A tray sealer's film clamp hangs under the lid on spring-loaded guides. The two front guides must also end the lid's stroke. Datum: the clamp's back face, z upward (mm).

- At rest the lid plate's underside is at z = 34. The plate is 3 thick, with an 8.5 hole.
- The lid must stop when its underside reaches z = 22.
- An M4 screw runs down through the part into the clamp. Under its head a 12 x 1 washer lies on the lid plate at rest, and it must be clamped hard against the part's end.
- A spring with a 12.6 inside diameter surrounds the part.
- The clamp must be able to rock a little and settle flat.
- Load at the stop: up to 20 N each.
- Warm, dry, unlubricated. 800 a year.

Guide, spacer and stop can be one turned piece of 303 stainless, with a shoulder where the lid must halt.

The body is 11.5 mm in diameter and 22 mm long, so its shoulder meets the lid plate at exactly the wanted height. It fits inside the spring with about 1 mm to spare and keeps it upright. Round the 8.5 mm hole the shoulder bears on 47 mm², and 20 N makes under 0.5 MPa.

Above it a 7.5 mm stem runs through the plate. Its 1 mm of play lets the clamp rock flat. The stem ends at z = 37, level with the plate's top at rest, so the screw clamps the washer on the stem and does not pinch the plate.

The bore is 4.3 mm, for the M4 screw. Both ends have a 0.3 mm chamfer outside, and the upper one helps the stem into its hole.

CAD program (FreeCAD, mm):

```python
"""Stop sleeve. At the clamp frame's front corners it stops the lid level, whatever the tray, and passes further force to the film clamp."""

import FreeCAD as App
import Part
from FreeCAD import Vector

PLATE = 3
DECK_Z = 222
DIE_T = 14
GASKET_PROUD = 5
SEAL_Z = DECK_Z + DIE_T + GASKET_PROUD
PIVOT_Z = 257
ARM_HALF = 19
PAN_Z = ARM_HALF - PLATE
STROKE = 12
FACE_Z = SEAL_Z - PIVOT_Z - STROKE
HEAD_T = 10
EDGE_BREAK = 0.3
SPRING_L = PAN_Z - FACE_Z - HEAD_T
SLEEVE_D, STEM_D, SLEEVE_BORE = 11.5, 7.5, 4.3

travel = STROKE

shoulder, top = SPRING_L - travel, SPRING_L + PLATE
sleeve = Part.makeCylinder(SLEEVE_D / 2, shoulder)
stem = Part.makeCylinder(STEM_D / 2, top - shoulder, Vector(0, 0, shoulder))
body = sleeve.fuse(stem)

end_edges = [
    e for e in body.Edges
    if e.BoundBox.ZMax < 0.01 or e.BoundBox.ZMin > top - 0.01
]
body = body.makeChamfer(EDGE_BREAK, end_edges)

bore = Part.makeCylinder(SLEEVE_BORE / 2, top + 2, Vector(0, 0, -1))
result = body.cut(bore)
Part.show(result)
```
